This cross frame stands in a drone's nose, above the front landing leg. It holds up the rear of the battery tray; ten a year.

Heights are in the aircraft's frame, x from its centre line. Below z 233 the outer skin follows (x/163)^2.5 + ((233 - z)/81)^2.5 = 1; keep at least 2 mm inside it. A removable cover begins at z 268.

The tray's underside is at z 196, and the tray is 150 mm wide here, with a circuit board and leads above it. Two 8 mm lengthwise tubes pass at x ±55, z 184. Two battery sockets, 35 wide and 20 high, need backing at x ±110 from z 232 to 252. From each a 6.5 mm lead crosses the frame's plane at about x ±102, z 217.

The tray presses down with up to 60 N. In a hard landing the leg's walls push up with 370 N in all, about 35 mm either side of centre. Weight counts.

I need a stiff, light plate with many openings and only ten a year, so I cut it by laser from 3 mm birch plywood.

It is a U. The crossbar's top at z 196 carries the tray, and the 180 mm wide gap above it clears tray, board and leads. The uprights rise to z 262, below the cover, and give the sockets a flat back. The edge follows the skin 2.6 mm inside its outer face.

One round-ended cut, 14 mm high and centred on z 215, runs into both uprights as far as x ±109, so each socket's lead crosses without a sharp corner.

A 60 mm wide window lightens the crossbar. It lies between the leg's walls, where the landing load bends the bar but doesn't shear it. Taking the bar as held at its ends, 185 N x 94 mm on about 660 mm³ is 26 MPa, without help from the skin. The tubes pass through 8.2 mm holes outside the window.

The part in build123d (millimetres):

```python
"""Leg frame, lying flat: x from the aircraft's centre line, y is the brief's height z, and z runs aft from the front face."""

import math
from bisect import bisect
from functools import cache
from build123d import *

BOND = 0.2  # on the diameter or width of a bonded seat
NOSE_Y = 738
NOSE_Z = 233
THRUST_Z = 276
HULL = [(NOSE_Y, 0, NOSE_Z, NOSE_Z, NOSE_Z, 2, 2), (712, 44, 205, 274, 234, 2.1, 2.1), (665, 78, 185, 306, 235, 2.3, 2.3),
        (600, 107, 170, 333, 235, 2.5, 2.5), (450, 147, 157, 361, 234, 2.7, 2.5), (270, 170, 151, 374, 233, 2.8, 2.5),
        (130, 180, 150, 378, 231, 2.9, 2.5), (0, 184, 152, 376, 230, 2.9, 2.5), (-250, 176, 161, 363, 230, 2.8, 2.5),
        (-400, 162, 172, 354, 233, 2.6, 2.5), (-550, 137, 187, 344, 242, 2.4, 2.4), (-700, 102, 208, 332, 256, 2.1, 2.3),
        (-850, 66, 229, 318, 269, 2, 2.1), (-962, 39, 243, 308, 275, 2, 2), (-1030, 26, 250, 302, THRUST_Z, 2, 2)]
FLANGE = 1.2
AFT_CUT = -252
CONE_CUT = -547
LONGERON = (8, 6)
LONGERON_X, LONGERON_Z = 55, 184
PLY, THIN_PLY, TRAY_T, FRAME_TOP, FRAME_GAP = 3, 2, 3, 262, 2.6
BATTERY_Z, FLOOR_Z, AVIONICS_Z = 196, 220, 240
FRAMES = {"nose": (560, BATTERY_Z, 76, PLY), "leg": (340, BATTERY_Z, 90, PLY), "front": (230, FLOOR_Z, 125, PLY), "spar": (3, FLOOR_Z, 125, PLY),
          "rear": (AFT_CUT + FLANGE, FLOOR_Z, 125, PLY), "avionics": (-355, AVIONICS_Z, 86, THIN_PLY), "tail": (CONE_CUT + FLANGE, AVIONICS_Z, 86, THIN_PLY)}
FLOOR_TENON = (80, 40)
BEARER_X, BEARER_Z, BEARER_FRAMES = 132.5, (190, 226), ("front", "spar", "rear")
QS8 = (17, 35, 10, 20, 22)
POLE, PACK_SOCKET = 8, (110, FRAMES["leg"][0] + PLY + QS8[0] / 2, 252)  # half the distance between a QS8's poles; the right socket's mouth
ARMING_NOTCH = (215, 14)


def between(rows, at, scale=lambda v: v):
    """The row at that first value, on a smooth curve through the rows that never overshoots them."""
    keys = [scale(r[0]) for r in rows]
    k = min(max(bisect(keys, scale(at)) - 1, 0), len(rows) - 2)
    step = keys[k + 1] - keys[k]
    t, out = (scale(at) - keys[k]) / step, []
    for column in list(zip(*rows))[1:]:
        rates = [(b - a) / (q - p) for a, b, p, q in zip(column, column[1:], keys, keys[1:])]
        slopes = [rates[0], *(2 * p * q / (p + q) if p * q > 0 else 0 for p, q in zip(rates, rates[1:])), rates[-1]]
        out.append((1 + 2 * t) * (1 - t) ** 2 * column[k] + t * t * (3 - 2 * t) * column[k + 1] + step * t * (1 - t) * ((1 - t) * slopes[k] - t * slopes[k + 1]))
    return out


def steps(a, b, count):
    return [a + (b - a) * k / count for k in range(count + 1)]


def arc_face(*runs):
    """A flat face: each run of points is joined by arcs, and one run to the next by a line."""
    arcs = [Edge.make_three_point_arc(*run[k:k + 3]) for run in runs for k in range(0, len(run) - 2, 2)]
    lines = [Edge.make_line(a[-1], b[0]) for a, b in zip(runs, [*runs[1:], runs[0]])]
    return Face(Wire(arcs + lines))


def other_side(points):
    return [(-x, y) for x, y in points[::-1]]


@cache
def hull_row(y, inset=0):
    row, ahead, behind = (between(HULL, v, lambda u: math.sqrt(NOSE_Y - u)) for v in (y, y + 0.1, y - 0.1))
    shift = [inset * math.hypot(1, (a - b) / 0.2) for a, b in zip(ahead, behind)]
    return row[0] - shift[0], row[1] + shift[1], row[2] - shift[2], *row[3:]


def hull_side(y, z, inset=0):
    """Half the fuselage's width at that height."""
    half, low, high, mid, above, below = hull_row(y, inset)
    rise, full = ((z - mid) / (high - mid), above) if z > mid else ((mid - z) / (mid - low), below)
    return half * max(1 - rise ** full, 0) ** (1 / full)


name = "leg"

y, bar, bay, ply = FRAMES[name]
belly = hull_row(y)[1]
side = [(min(hull_side(v, z, FRAME_GAP) for v in (y, y + ply)), z) for z in [belly + 3.4 + (FRAME_TOP - belly - 3.4) * t * t for t in steps(0, 1, 14)]]
with BuildPart() as p:
    with BuildSketch():
        add(arc_face(side, other_side(side)))
        if name == "front":
            with Locations(*[(side * FLOOR_TENON[0], bar + TRAY_T / 2) for side in (-1, 1)]):
                Rectangle(FLOOR_TENON[1] + BOND, TRAY_T + BOND, mode=Mode.SUBTRACT)
        else:
            with Locations((0, bar)):
                Rectangle(2 * bay, 100, align=(Align.CENTER, Align.MIN), mode=Mode.SUBTRACT)
        if name == "leg":
            with Locations((0, ARMING_NOTCH[0])):
                SlotCenterToCenter(2 * (PACK_SOCKET[0] - POLE), ARMING_NOTCH[1], mode=Mode.SUBTRACT)
        if bar - belly > 40:
            with Locations((0, (belly + 15 + bar - 9) / 2)):
                RectangleRounded(2 * LONGERON_X - 22 if bar - belly > 55 else 60, bar - belly - 24, 8, mode=Mode.SUBTRACT)
        if bar - belly > 55:
            with Locations((-bay * 0.72, bar - 17), (bay * 0.72, bar - 17)):
                SlotOverall(bay * 0.34, 14, mode=Mode.SUBTRACT)
        if name in BEARER_FRAMES:
            with Locations((-BEARER_X, sum(BEARER_Z) / 2), (BEARER_X, sum(BEARER_Z) / 2)):
                Rectangle(PLY + BOND, BEARER_Z[1] - BEARER_Z[0] + BOND, mode=Mode.SUBTRACT)
        if name == "avionics":
            with Locations((-bay - 32, bar - 6), (bay + 32, bar - 6)):
                RectangleRounded(44, 34, 12, mode=Mode.SUBTRACT)
        if AFT_CUT < y < 400:
            with Locations((-LONGERON_X, LONGERON_Z), (LONGERON_X, LONGERON_Z)):
                Circle((LONGERON[0] + BOND) / 2, mode=Mode.SUBTRACT)
    extrude(amount=ply)

result = p.part
```
